Wanted: the propeller that turns anticlockwise, seen from above, on a ducted mini drone. Two are fitted to each drone, 200,000 a year, and customers replace them at home with a small screwdriver.
- Thrust 0.41 N at 15,300 rpm in hover, 0.77 N at 21,000 rpm at most, for a torque of 6.1 mNm.
- Duct bore: 66 mm.
- Motor: flat top at z = 21.3 mm, 18 mm across, with a 1.5 mm shaft that ends at z = 27. Two M1.4 threads, 1.5 mm deep, lie 5.3 mm either side of the shaft. The screws are 5 mm long with 2.5 mm heads.
- A guard passes above; keep below z = 28.
- Struts below rise from z = 13 at the motor to z = 20 at the duct wall.
- It will hit walls and furniture.

Knocks decide the material: unfilled PA6 bends and springs back where a stiffer, brittle blade would break. It is injection moulded.

At 63.4 mm across, the blades nearly fill the bore and leave 1.3 mm at the tips. Three wide blades, up to 13.8 mm wide in plan and pitched about 20°, make the thrust. They thin from about 1.2 mm at the root to 0.9 mm. At 21,000 rpm the spin loads the root with only about 3 MPa, from ρω²(R² − r²)/2.

The hub is 11 mm across, with a 4 mm boss for each screw. The shaft centres it and the screws carry the torque: 6.1 / 10.6 = 0.6 N each. Their heads sit at z = 24.8 on 3.5 mm of nylon, so a 5 mm screw fills the 1.5 mm thread. Two curved pockets under the hub thin its section.

The model, in build123d:

```python
"""Propeller CCW."""

import math
from functools import cache
from build123d import *

DRAFT = 1
BELL_Z = (13.9, 21.3)
SHAFT_D = 1.5
PROP_R, BLADES, CAMBER = 31.7, 3, 0.045
HUB_D, HUB_TOP = 11, 27
PROP_SCREW_R, PROP_SEAT = 5.3, 24.8
BLADE = [(3, 3.2, 25.5, -3.2, 22.5, 1.3), (7, 5.2, 25.7, -4.8, 21.9, 1.2), (11, 6.7, 25.9, -6.0, 21.3, 1.1), (15, 7.2, 26.1, -6.6, 21.0, 1.0),
         (19, 6.8, 26.1, -6.6, 21.1, 0.9), (23, 6.0, 26.0, -6.3, 21.4, 0.9), (27, 5.2, 25.8, -5.8, 21.8, 0.9), (31, 4.4, 25.5, -5.1, 22.3, 0.9),
         (35, 3.6, 25.2, -4.3, 22.8, 0.9)]
AEROFOIL = [(-0.06, 0.2), (0, 0.45), (0.12, 0.76), (0.4, 0.97), (0.65, 1), (0.85, 0.92), (0.95, 0.72), (1, 0.42), (1.02, 0.22)]
TIP_R = (3, 1.5)                # the tip's leading and trailing corner
CLEAR_D = 1.6


def pin(x, y, d, z0, z1, draft=DRAFT):
    """A round boss or core pin, d across at z0, that tapers toward z1."""
    plane, length = Plane((x, y, z0), z_dir=(0, 0, z1 - z0)), abs(z1 - z0)
    if not draft:
        return Solid.make_cylinder(d / 2, length, plane)
    return Solid.make_cone(d / 2, d / 2 - length * math.tan(math.radians(draft)), length, plane)


def blade_line(row, side, stations=AEROFOIL):
    """The blade's upper (1) or lower (-1) face or its middle (0) at one radius; it runs on past both edges."""
    r, lead_y, lead_z, trail_y, trail_z, thick = row
    chord = lead_y - trail_y
    points = [Vector(r, trail_y + chord * t, trail_z + (lead_z - trail_z) * t + CAMBER * chord * 4 * t * (1 - t) + side * share * thick / 2) for t, share in stations]
    return Edge.make_spline(points, parameters=[t - stations[0][0] for t, _ in stations])


@cache
def blade_sheet():
    wires = []
    for row in BLADE:
        upper, lower = blade_line(row, 1), blade_line(row, -1)
        wires.append(Wire([upper, Edge.make_line(upper @ 1, lower @ 1), lower, Edge.make_line(lower @ 0, upper @ 0)]))
    return Solid.make_loft(wires)


def hub_pockets():
    with BuildPart() as pockets:
        with BuildSketch(Plane.XY.offset(BELL_Z[1])):
            with BuildLine(mode=Mode.PRIVATE) as arc:
                CenterArc((0, 0), 3.2, -32, 64)
            with PolarLocations(0, 2):
                SlotArc(arc.line.edge(), 2.2)
        extrude(amount=HUB_TOP - BELL_Z[1] - 1.2, taper=DRAFT)
    return pockets.part


def shaft_hole(top=HUB_TOP):
    return pin(0, 0, SHAFT_D + 0.12, BELL_Z[1], top, 0.5)


@cache
def make_propeller_ccw():
    with BuildSketch() as plan:
        with BuildLine():
            lead, trail = Spline([(row[0], row[1]) for row in BLADE]), Spline([(row[0], row[3]) for row in BLADE])
            Line(lead @ 0, trail @ 0)
            Line(lead @ 1, trail @ 1)
        make_face()
        Circle(PROP_R, mode=Mode.INTERSECT)
        for radius, side in zip(TIP_R, (1, -1)):
            fillet([v for v in plan.vertices() if abs(math.hypot(v.X, v.Y) - PROP_R) < 0.01 and v.Y * side > 3.5], radius)
    blade = Solid.extrude(Pos(0, 0, 15) * plan.face(), (0, 0, 15)) & blade_sheet()
    with BuildPart() as propeller:
        add(pin(0, 0, HUB_D, BELL_Z[1], HUB_TOP, 0))
        fillet(propeller.edges().sort_by(Axis.Z)[-1], 0.5)
        add([pin(0, y, 4, BELL_Z[1], HUB_TOP - 0.6, 0) for y in (-PROP_SCREW_R, PROP_SCREW_R)])
        with PolarLocations(0, BLADES):
            add(blade)
        add(hub_pockets(), mode=Mode.SUBTRACT)
        add(shaft_hole(), mode=Mode.SUBTRACT)
        for y in (-PROP_SCREW_R, PROP_SCREW_R):
            add([pin(0, y, 2.7, PROP_SEAT, HUB_TOP + 1, -DRAFT), pin(0, y, CLEAR_D, PROP_SEAT, BELL_Z[1], 0.5)], mode=Mode.SUBTRACT)
    return propeller.part


result = make_propeller_ccw()
```
